- Keeps rain and dust out round two cameras that look through the front window of a farm vehicle's camera housing.
- Datum: the window's centre, x to the right.
- Behind it: a flat panel, 100 × 97 mm, corners R15.
- In front: the housing's rim round a window of 94 × 91 mm, corners R12. Panel and rim stand 2 mm apart once assembled.
- Two camera noses pass through, each 30 × 90 mm with corners R12, at x = −4 and 31.5. They stand 7 mm proud of the panel.
- A bar of 22 × 70 mm, corners R1.5, lies on the panel at x = −33.5.
- Little force is available: the rim is printed plastic.
- 120 a year, replaceable by a dealer.

One sheet seals all three leaks: at the rim, round the cameras and along the bar. It has the panel's full outline, so the housing squeezes a band 3 mm wide all round. Closed-cell foam 3 mm thick is pressed to 2 mm there, a third of its thickness, which needs little force from a printed rim.

The camera openings are 1.2 mm smaller than the noses on every side, 27.6 × 87.6 mm. The foam stretches over the noses and hugs them, with no clamp. Between the openings a web of 7.9 mm remains, which keeps the sheet in one piece for handling. The bar's opening too is 1.2 mm smaller on every side, 19.6 × 67.6 mm, so that the foam hugs the bar. At the bar's own size, 22 × 70 mm, nothing would press the foam against the bar, and rain could creep in along its edge and behind the sheet to the gaps round the noses. The opening's corners keep the bar's R1.5, since sharper ones would tear more easily as the foam stretches.

A flat outline cut from sheet needs no mould, and a beam cuts the narrow webs without pulling them.

The model, in CadQuery:

```python
"""Panel gasket. Covers the panel: the housing squeezes its rim, and it hugs both cameras and the bar."""

import cadquery as cq

GASKET_T = 3
CAMERA_X = (-4, 31.5)
CAMERA_W = 32
CAMERA_H = 94
CAMERA_R = 13
PANEL_W = 100
PANEL_H = 97
PANEL_R = 15
RED_X = -33.5
RED_W = 22
RED_H = 70
HUG = 1.2  # the openings are this much smaller than noses and bar, on every side


def camera_nose(play=0.0):
    """Width, height and corner of a camera's nose, with play on each side."""
    return CAMERA_W - 2 + 2 * play, CAMERA_H - 4 + 2 * play, CAMERA_R - 1 + play


RED_R = 1.5


def rounded_block(width, height, radius):
    """A block as thick as the gasket, with rounded corners."""
    return (
        cq.Workplane("XY")
        .rect(width, height)
        .extrude(GASKET_T)
        .edges("|Z")
        .fillet(radius)
    )


result = rounded_block(PANEL_W, PANEL_H, PANEL_R)
for x in CAMERA_X:
    result = result.cut(rounded_block(*camera_nose(-HUG)).translate((x, 0, 0)))
result = result.cut(
    rounded_block(RED_W - 2 * HUG, RED_H - 2 * HUG, RED_R).translate((RED_X, 0, 0))
)
```
